- Common neutral of a three-tenant outdoor meter cabinet, 400 A, and its main bond to the earthed steel back.
- Datum: first tenant lug at the left; x to the right, heights from the back.
- Four small lugs at x 0, 28, 56 and 480, each with one 6.4 mm hole. A rib 20.2 mm below the hole must stop against the bus when the cable screw is tightened with 31 N m. Behind each, the back has a dimple 14 mm wide and 2 mm deep.
- M6 earth studs on the back at x 80, 228, 391 and 541.
- Three ring terminals M4, near x 308.
- Service lug at x 615, 50 mm wide, its underside 25 mm high, with two 10.5 mm holes 25.4 mm apart.
- The bus passes steel walls through notches 46 mm high and 8 mm deep. An insulator's foot stands 21.5 mm above its middle line.
- Quantity: 3,000 a year.

Neutral is bonded to the cabinet anyway, so the bus can lie straight on the back without insulators. Four 7 mm holes go over the earth studs, and their nuts press it on the bare steel.

It is tinned copper flat bar, 40 x 5 mm and 655 mm long: 400 / 200 = 2.0 A/mm². The 40 mm width also puts the lower edge 20 mm from the lugs' holes, 0.2 mm from each rib, so a single stud is enough for each lug. The bar leaves 3 mm all round in the walls' notches and 1.5 mm under the insulator's foot.

At the right it rises 20 mm at 45 degrees, to bring its front up to the service lug's underside. That end has two pressed-in M10 studs. The small lugs get M6 studs, whose heads sink into the dimples.

The three wires have M4 threads cut in the bar itself; 5 mm of copper gives seven turns. The bar is drilled after bending, so that the holes keep their distance from the offset.

The part in CadQuery (millimetres):

```python
"""Neutral bus. Lies on the back, to which it is bonded, and rises to its line lug.

x = 0 is the cabinet's left side, 42 left of the first tenant lug; y points up from the bar's middle line;
z points to the front, from the underside of the raised end, so the back is at z = -20.
"""

import math
import cadquery as cq

SIDES = (-1, 1)
BUS_W = 40
BUS_T = 5  # inside bend radii are one thickness
BUS_STAND = 20
BUS_HOLE = 7
STUD, LINE_STUD = 6, 10  # self-clinching, each in a hole of its own size
LUG_A_X, LUG_B_X, LUG_N_X = 477, 567, 657
NEUTRAL_START, NEUTRAL_RISE, BOND_X, NEUTRAL_TAP_X, NEUTRAL_TAP_Z, NEUTRAL_TAP_PITCH = 27, 601, (122, 270, 433, 583), 350, -10, 12
NEUTRAL_TAPS = [(NEUTRAL_TAP_X + k * NEUTRAL_TAP_PITCH, NEUTRAL_TAP_Z) for k in (-1, 0, 1)]  # M4, one for each socket's wire
NEUTRAL_LUG_X = (42, 70, 98, (LUG_A_X + LUG_B_X) / 2)  # three tenants, and the earth electrode between two service cables
LINE_LUG_W = 50
LINE_LUG_STUDS = 25.4


def line_studs(lug_x):
    return [(lug_x + i * LINE_LUG_STUDS / 2, 0) for i in SIDES]


low = -BUS_STAND
end = LUG_N_X + LINE_LUG_W / 2
top = NEUTRAL_RISE + BUS_STAND
shift = BUS_T * math.tan(math.radians(22.5))  # the 45 degree rise keeps its thickness

bus = (
    cq.Workplane("XZ")
    .polyline([
        (NEUTRAL_START, low),
        (NEUTRAL_RISE, low),
        (top, 0),
        (end, 0),
        (end, BUS_T),
        (top - shift, BUS_T),
        (NEUTRAL_RISE - shift, low + BUS_T),
        (NEUTRAL_START, low + BUS_T),
    ])
    .close()
    .extrude(BUS_W / 2, both=True)
)

for x, z, r in (
    (NEUTRAL_RISE, low, 2 * BUS_T),
    (NEUTRAL_RISE - shift, low + BUS_T, BUS_T),
    (top - shift, BUS_T, 2 * BUS_T),
    (top, 0, BUS_T),
):
    bus = bus.edges(cq.selectors.NearestToPointSelector((x, 0, z))).fillet(r)

result = (
    bus.copyWorkplane(cq.Workplane("XY", origin=(0, 0, BUS_T)))
    .pushPoints([(x, 0) for x in NEUTRAL_LUG_X]).hole(STUD)
    .pushPoints([(x, 0) for x in BOND_X]).hole(BUS_HOLE)
    .pushPoints(NEUTRAL_TAPS).hole(4)
    .pushPoints(line_studs(LUG_N_X)).hole(LINE_STUD)
)
```
